- Lets a return spring push on a turning nut without being wound up. Datum: the nut's top face, heights positive upward.
- Nut: 6 mm crown, body 8.1 mm across just below it and 8.4 mm at −16.5 mm.
- Bushing: at rest its stem stands below the nut, 8 mm across and widening to 8.6 mm at a flat collar at −36 mm. It moves 80 mm down and back.
- Spring: 12.2 mm inside, 14 mm outside, about 26 mm solid, pushing down with 5 to 12.5 N. Its upper seat comes down to +4.7 mm. The longer the spring can be, the better.
- Surrounding tube: 15.8 mm bore.
- A strip sweeping 3.64 mm passes through the middle.
- End stop: a 7.4 mm boss lands at +1.5 mm with up to 100 N.
- Splashes, 70 °C. Make 300,000 a year.

A spring seated at the nut's top would have under 5 mm left at the end of the stroke. So the seat hangs low: a sleeve reaches down over nut and bushing to a brim 33.5 mm below the nut's top. The spring then keeps 38 mm when pushed home. The brim's underside stops 1 mm above the bushing's collar.

The closed end bears on the crown at a mean radius of 2.6 mm. Friction there is 0.2 × 12.5 × 2.6 = 6.5 N mm, against 16 at the spring's own radius.

I mould it in PA6, which can run dry on an acetal nut. The wall is 1 mm. The bore is 8.6 mm at the top and opens with draft to 9.3 mm. The 15 mm brim clears the tube by 0.4 mm a side. The floor is 1.5 mm thick to meet the boss, and its 4.4 mm hole is countersunk for the strip.

The model, in OpenSCAD:

```openscad
// Thrust cup. Hangs over nut and bushing, with the spring on its brim. It bears on the nut's crown, where friction has little leverage.
// Z points up from the top of the cup's floor, 1.5 mm above the nut's top face.

$fn = 96;

PLAY = 0.2;        // running fit on a diameter
EDGE = 0.3;        // lead-in, and radius of the inside corners
DRAFT = tan(0.6);  // slope of moulded walls
ROOT = 0.6;        // radius of the closed end's outer edge
NUT_D = 8.4;
CUP_H = 35;
CUP_WALL = 1;
CUP_FLOOR = 1.5;
CUP_HOLE = 4.4;
BRIM_D = 15;

bore = NUT_D / 2 + PLAY / 2;
mouth = bore + CUP_H * DRAFT;
low = -CUP_H - CUP_FLOOR;

function point(corner) = [corner[0], corner[1]];
function unit(v) = v / norm(v);

// Arc of radius r that rounds corner b on the way from a to c.
function fillet(a, b, c, r) =
    let (
        u = unit(a - b),
        v = unit(c - b),
        half = acos(u * v) / 2,
        centre = b + unit(u + v) * r / sin(half),
        turn = sign(cross(b - a, c - b)),
        start = atan2(b.y - a.y, b.x - a.x) - 90 * turn,
        sweep = (180 - 2 * half) * turn,
        steps = ceil($fn / 4)
    )
    [for (i = [0 : steps])
        let (angle = start + sweep * i / steps)
        centre + r * [cos(angle), sin(angle)]];

// Half section about Z through corners [r, z], or [r, z, radius] where they are rounded.
module section(corners) {
    n = len(corners);
    polygon([
        for (i = [0 : n - 1])
            each len(corners[i]) == 3
                ? fillet(point(corners[(i + n - 1) % n]), point(corners[i]),
                         point(corners[(i + 1) % n]), corners[i][2])
                : [corners[i]]
    ]);
}

module cup() {
    rotate_extrude()
        section([
            [CUP_HOLE / 2, -CUP_FLOOR],
            [bore, -CUP_FLOOR, EDGE],
            [mouth, low + 1],
            [mouth + EDGE, low],
            [BRIM_D / 2, low],
            [BRIM_D / 2, -CUP_H],
            [mouth + CUP_WALL, -CUP_H, EDGE],
            [bore + CUP_WALL, 0, ROOT],
            [CUP_HOLE / 2 + 1, 0],
            [CUP_HOLE / 2, -1]
        ]);
}

cup();
```
